- Frame inside a pool robot's dry pod: holds motor, battery and the pump shaft's lower bearing true to the lid above.
- Datum: the plane of the lid's three screw posts, on the pump's axis. Posts at (15, ±40) and (-44, 0); two 5 mm dowels at (0, ±29) reach 3 mm below it.
- Bearing 13 x 5, lower face at -4.
- Motor: axis at X 27.12, 13 mm pilot, two M3 holes 25 apart, 165 g. Its 13 mm shaft must end at +10. It comes out with its 12.7 mm pinion on.
- Battery 56 x 22 x 68, 150 g, top at -1, middle at X -23; leads and plug leave below. Two posts on the lid, at (-25, ±19), hold it down.
- A curved heat spreader, inner radius 48.9, hangs under the frame and needs centring.
- Room: radius 51.5 down to -51; below that the pod narrows to 46.3.
- Stall: 21 N at the teeth. Motor can at 60 °C.
- 50,000 a year.

Gear mesh and bearing line must hold beside a warm motor, so I use nylon with 30% glass, which stays stiff at 60 °C. One moulding carries everything, so no joint lies between motor and bearing.

The plate is 3 mm thick, with a rim 5 mm high round its edge to stiffen it. Its dowel holes are 4.96 mm, tight on the 5 mm dowels, and they set the position; the screws only clamp. The bearing presses into a 12.92 mm seat with a 2 mm shoulder under it.

The motor hangs from the plate by its two screws. Its pilot hole of 13.1 mm also lets the pinion through.

The battery stands in a deep pocket with 2 mm walls, drafted by 0.5°, with room for foam under it. A slot of 14 × 16 mm in the pocket's floor passes the plug. Two 3 mm pegs under the plate centre the heat spreader from inside.

The part in build123d (millimetres):

```python
"""Carrier. Carries motor, pack and lower bearing, on the lid's two dowels. The motor comes out with its pinion on.

Z is the height above the pool's floor, on which the robot stands: the brief's datum, the plane of the lid's screw posts, lies at Z = 116.
"""

import math
from build123d import *

DRAFT = 1
WALL = 3  # of the pod round this part
THIN = 2  # rim, pocket and the bearing's shoulder
PLAY = 0.3  # round the battery at the pocket's floor
PRESS = 0.08  # on the diameter, in plastics
CLEAR_D = 3.2
MODULE, PINION_TEETH, GEAR_TEETH, PINION_SHIFT = 0.7, 16, 61, 0.1
MESH_PLAY = 0.1
MOTOR_X = MODULE * ((PINION_TEETH + GEAR_TEETH) / 2 + PINION_SHIFT) + MESH_PLAY
MOTOR_BOSS_D = 13
MOTOR_SCREW_Y = 12.5
WING_R = (48.9, 50.9)
WING_PEG_D, WING_PEG_L, WING_PEG_ANGLES = 3, 5, (-100, 20)
BEARING_D = 13
BEARING_W = 5
BEARING_Z = (112, 131)  # lower faces of the shaft's two bearings; the first sits in this part, the second in the lid
TOWER_D = 17
POD_R = 54.5
CARRIER_Z = (113, 116)
CARRIER_RIM_Z = 121
CARRIER_SCREWS = ((15, 40), (15, -40), (-44, 0))
DOWEL_D, DOWEL_Y = 5, 29  # two, tight in the carrier and opposite about the shaft, keep its bearings in line
CELL_D, PACK_X, PACK_Z, PACK_BOARD = 18.8, -25, (47, 115), (3.5, 44)  # three sleeved 18650 cells
PAD_T = 3
PAD_SQUEEZE = 1
PACK_SLOT = (14, 16)  # passes the pack's JST VH plug
PAD_Z = PACK_Z[0] - PAD_T + PAD_SQUEEZE
POCKET_SPREAD = PLAY + (CARRIER_Z[1] - PAD_Z) * math.tan(math.radians(0.5))


def tan(degrees):
    return math.tan(math.radians(degrees))


def polar(radius, degrees):
    return radius * math.cos(math.radians(degrees)), radius * math.sin(math.radians(degrees))


def outline(*corners):
    """A face through corners (u, v); a third number rounds that corner."""
    with BuildSketch() as face:
        Polygon(*[corner[:2] for corner in corners], align=None)
        for u, v, radius in (corner for corner in corners if len(corner) == 3):
            fillet(face.vertices().sort_by_distance((u, v, 0))[0], radius)
    return face.sketch


def rectangle(length, width, radius=0, at=(0, 0)):
    with BuildSketch() as face:
        with Locations(at):
            RectangleRounded(length, width, radius) if radius else Rectangle(length, width)
    return face.sketch


def turned(*corners, span=360):
    """The section (radius, height) revolved about Z; a part of a turn lies evenly about +X."""
    with BuildPart() as solid:
        with BuildSketch(Plane.XZ.rotated((0, 0, -span / 2 if span < 360 else 0))):
            add(outline(*corners))
        revolve(axis=Axis.Z, revolution_arc=span)
    return solid.part


def prism(face, root, tip, draft=0):
    """The face drawn from height root to height tip; with draft it narrows toward the tip."""
    with BuildPart() as solid:
        extrude(face, abs(tip - root), dir=(0, 0, 1), taper=draft)
        if tip < root:
            mirror(about=Plane.XY, mode=Mode.REPLACE)
    return Pos(0, 0, root) * solid.part


def rod(diameter, root, tip, draft=0):
    """A round boss or hole with that diameter at its tip, and wider by the draft at its root."""
    return turned((0, root), (diameter / 2 + abs(tip - root) * tan(draft), root), (diameter / 2, tip), (0, tip))


def pack_plan(grow):
    length = CELL_D + PACK_BOARD[0]
    return rectangle(length + 2 * grow, 3 * CELL_D + 2 * grow, 7.5 + grow, at=(PACK_X + PACK_BOARD[0] / 2, 0))


under, top = CARRIER_Z
rim, seat, bearing = POD_R - WALL - 0.45, BEARING_Z[0], BEARING_D / 2 - PRESS / 2
with BuildPart() as carrier:
    add(turned((4.8, seat - THIN), (TOWER_D / 2, seat - THIN), (TOWER_D / 2, under), (rim, under), (rim - 0.1, CARRIER_RIM_Z - 0.5),
               (rim - 0.6, CARRIER_RIM_Z), (rim - THIN + 0.1, CARRIER_RIM_Z), (rim - THIN, top), (TOWER_D / 2, top),
               (TOWER_D / 2, seat + BEARING_W), (bearing + 0.4, seat + BEARING_W), (bearing, seat + BEARING_W - 0.4), (bearing, seat), (4.8, seat)))
    add(prism(pack_plan(POCKET_SPREAD + THIN), under, PAD_Z - THIN, 0.5))
    add(prism(pack_plan(POCKET_SPREAD), top, PAD_Z, 0.5), mode=Mode.SUBTRACT)
    add(prism(rectangle(*PACK_SLOT, 1.5, at=(PACK_X + PACK_BOARD[0] / 2, 0)), PAD_Z - THIN, PAD_Z), mode=Mode.SUBTRACT)
    with Locations((0, DOWEL_Y), (0, -DOWEL_Y)):
        add(rod(DOWEL_D - PRESS / 2, under, top), mode=Mode.SUBTRACT)
    with Locations(*[polar(WING_R[0] - WING_PEG_D / 2 - 0.1, angle) for angle in WING_PEG_ANGLES]):
        add(rod(WING_PEG_D, under, under - WING_PEG_L, DRAFT))  # they centre the heat spreader
    with Locations((MOTOR_X, 0)):
        add(rod(MOTOR_BOSS_D + 0.1, under, top), mode=Mode.SUBTRACT)
    with Locations((MOTOR_X, MOTOR_SCREW_Y), (MOTOR_X, -MOTOR_SCREW_Y), *CARRIER_SCREWS):
        add(rod(CLEAR_D, under, top), mode=Mode.SUBTRACT)

result = carrier.part
```
